This tank feeds one mist disc of a window robot and holds at least 25 ml. Datum: glass z 0, robot centre, mm.

- Lid: flat, joined watertight at z 50.5. Its fill neck, 25.6 x 12.8 at (35, −64.6), must lie inside the joint.
- Cover bosses: end at z 50.5, at (−43, −65), (56, −65), (−43, −92); 1.75 pilots.
- Mist disc: axis along Y at x −28, z 39.5. Its seal, Ø18.4 x 3.6, seats at y −104.6, facing −Y. A Ø8 wick runs straight inward to a felt, 80 x 18 x 2, glued inside the far wall. The cap sits at y −110, with 2.2 screws at x, z (−16, 33) and (−40, 46). A 1.5 lead leaves toward −X.
- Battery foam below: free top z 29, to be squeezed.

Room: x −48 to 61, y −76 to −53, plus a leg x −48 to −13 out to y −111; z from 28. Above z 44 the cover's wall slants across the leg's outer +X corner: at z 50.5 from (−13, −103.5) to (−20, −111). 60,000 a year.

The room is L-shaped, so the tank is too: one arm under the fill neck, one leg out to the disc. The leg is 21.6 mm wide, the same as the disc's round flange, and gives the wick its straight run to the far wall.

I mould it in ABS with 1.8 mm walls, open at the top for a lid of the same plastic, which can be welded on. The inside measures about 1,590 mm² x 20.4 mm, or 32 ml. The wick takes 2 ml and the felt at most 3 ml, which leaves 27 ml. Round the neck the rim widens, so that the joint passes outside it.

The flange stands 5.4 mm out of the end wall. It has an 18.6 mm pocket for the seal, a 7.6 mm port that grips the wick, two screw holes and a notch for the lead. It lies across the mould's pull and needs one slide.

The floor at z 28.3 squeezes the foam by 0.7 mm and so holds the battery down. Three lugs with 2.5 mm holes hang the tank from the cover.

The model, in build123d:

```python
"""Rear tank."""

from math import radians, tan
from build123d import *

THIN = 1.8
DRAFT = 1
CORE_DRAFT = 0.7
ENDS = FRONT, REAR = 1, -1  # toward +Y and toward -Y
SMALL_BOSS, SMALL_PILOT, SMALL_CLEAR = 5, 1.75, 2.5  # for 2.2 tapping screws
LEAD_IN = 0.3
NOZZLE_X = -28
NOZZLE_Z = 39.5
TANK_Z, TANK_TOP, TANK_FACE = 28.3, 50.5, 104.6
TANK_ROOMS = {FRONT: [(-59, 50, 87, TANK_FACE)], REAR: [(-38.8, 50, -72.8, -57.2), (-38.8, -17.2, -TANK_FACE, -57.2)]}
TANK_RIMS = {FRONT: [*TANK_ROOMS[FRONT], (-4, 50, 87, 107.6)], REAR: [(-38.8, 52.4, -75, -53.8), TANK_ROOMS[REAR][1]]}  # wider round the necks
TANK_SCREWS = {FRONT: [(-63, 96), (55, 96)], REAR: [(-43, -65), (56, -65), (-43, -92)]}
PIEZO_SEAL_D = 18.4
PIEZO_SEAL_T = 3.6
FLANGE_D = 21.6
FLANGE_HEIGHT = 5.4
CLAMP_SCREWS = [(12, -6.5), (-12, 6.5)]
WICK_D = 8
LEAD_ANGLE = 200
SPRAYS = {end: Plane((NOZZLE_X, end * TANK_FACE, NOZZLE_Z), x_dir=(-end, 0, 0), z_dir=(0, end, 0)).location for end in ENDS}


def drafted(outline, z0, z1, angle=DRAFT):
    """An outline extruded from z0 to z1; its walls lean inward toward z1 by the draft angle."""
    base = Plane.XY.offset(z0) if z1 > z0 else Plane((0, 0, z0), z_dir=(0, 0, -1))
    solids = []
    for face in outline.faces():
        with BuildPart() as prism:
            extrude(Pos(0, 0, z0) * face, amount=abs(z1 - z0), dir=base.z_dir)
            if angle:
                draft([f for f in prism.faces() if abs(f.normal_at().Z) < 0.5], base, angle)
        solids += prism.solids()
    return Compound(solids)


def post(d, z0, z1, angle=0.6):
    """A round boss or core pin of diameter d at z0, which narrows toward z1."""
    with BuildPart() as round_post:
        with BuildSketch(Plane.XZ):
            Polygon((0, z0), (d / 2, z0), (d / 2 - abs(z1 - z0) * tan(radians(angle)), z1), (0, z1), align=None)
        revolve(axis=Axis.Z)
    return round_post.part


def rod(d, z0, z1):
    return post(d, z0, z1, 0)


def seat(d, mouth, floor, angle=0):
    """A hole for a screw, pin or bush, with a lead-in at its mouth; with an angle it narrows toward its floor."""
    inward, narrow = LEAD_IN if floor > mouth else -LEAD_IN, d / 2 - abs(floor - mouth) * tan(radians(angle))
    with BuildPart() as hole:
        with BuildSketch(Plane.XZ):
            Polygon((0, mouth), (d / 2 + LEAD_IN, mouth), (d / 2, mouth + inward), (narrow, floor), (0, floor), align=None)
        revolve(axis=Axis.Z)
    return hole.part


def pilot_hole(d, mouth, floor):
    """A drafted hole for a tapping screw, of diameter d half way down."""
    return seat(d + abs(floor - mouth) * tan(radians(CORE_DRAFT)), mouth, floor, CORE_DRAFT)


def patch(*areas, r=0, inset=0):
    """Rectangles (x0, x1, y0, y1) joined into one outline with rounded corners."""
    with BuildSketch() as plan:
        for x0, x1, y0, y1 in areas:
            with Locations(((x0 + x1) / 2, (y0 + y1) / 2)):
                Rectangle(x1 - x0 - 2 * inset, y1 - y0 - 2 * inset)
        if r:
            fillet(plan.vertices(), r)
    return plan.sketch


def stadium(length, width):
    with BuildSketch() as plan:
        SlotOverall(length, width)
    return plan.sketch


def tank_plan(end, inset=0):
    return patch(*TANK_ROOMS[end], r=3.2 - inset * 0.6, inset=inset)


def rim_plan(end, inset=0):
    return patch(*TANK_RIMS[end], r=1.4, inset=inset)


def tank_room(end):
    return drafted(tank_plan(end, THIN), TANK_TOP, TANK_Z + THIN, 0.6)


def flange_plan():
    with BuildSketch() as plan:
        Circle(FLANGE_D / 2)
        SlotCenterPoint((0, 0), CLAMP_SCREWS[0], SMALL_BOSS)
    return plan.sketch


end = REAR

with BuildPart() as body:
    add([drafted(tank_plan(end), TANK_TOP - THIN, TANK_Z, 0.6), drafted(rim_plan(end), TANK_TOP - THIN, TANK_TOP, 0)])
    for x, y in TANK_SCREWS[end]:
        add(Pos(x + (-2 if x > 0 else 2), y) * drafted(stadium(11, 7), TANK_TOP - THIN, TANK_TOP, 0))
        add(Pos(x, y) * rod(SMALL_CLEAR, TANK_TOP - THIN, TANK_TOP), mode=Mode.SUBTRACT)
    add(tank_room(end), mode=Mode.SUBTRACT)
    # The atomiser's flange, with pocket, wick port, screw holes and a notch for the leads
    with Locations(SPRAYS[end]):
        add(drafted(flange_plan(), -0.8, FLANGE_HEIGHT, 0.6))
        add([seat(PIEZO_SEAL_D + 0.2, FLANGE_HEIGHT, 0), rod(WICK_D - 0.4, -2 * THIN, 0)], mode=Mode.SUBTRACT)
        add([Pos(p) * pilot_hole(SMALL_PILOT, FLANGE_HEIGHT, 0.3) for p in CLAMP_SCREWS], mode=Mode.SUBTRACT)
        add(Rot(0, 0, LEAD_ANGLE) * drafted(patch((0, FLANGE_D, -1, 1)), PIEZO_SEAL_T / 2, FLANGE_HEIGHT, -2), mode=Mode.SUBTRACT)

result = body.part
```
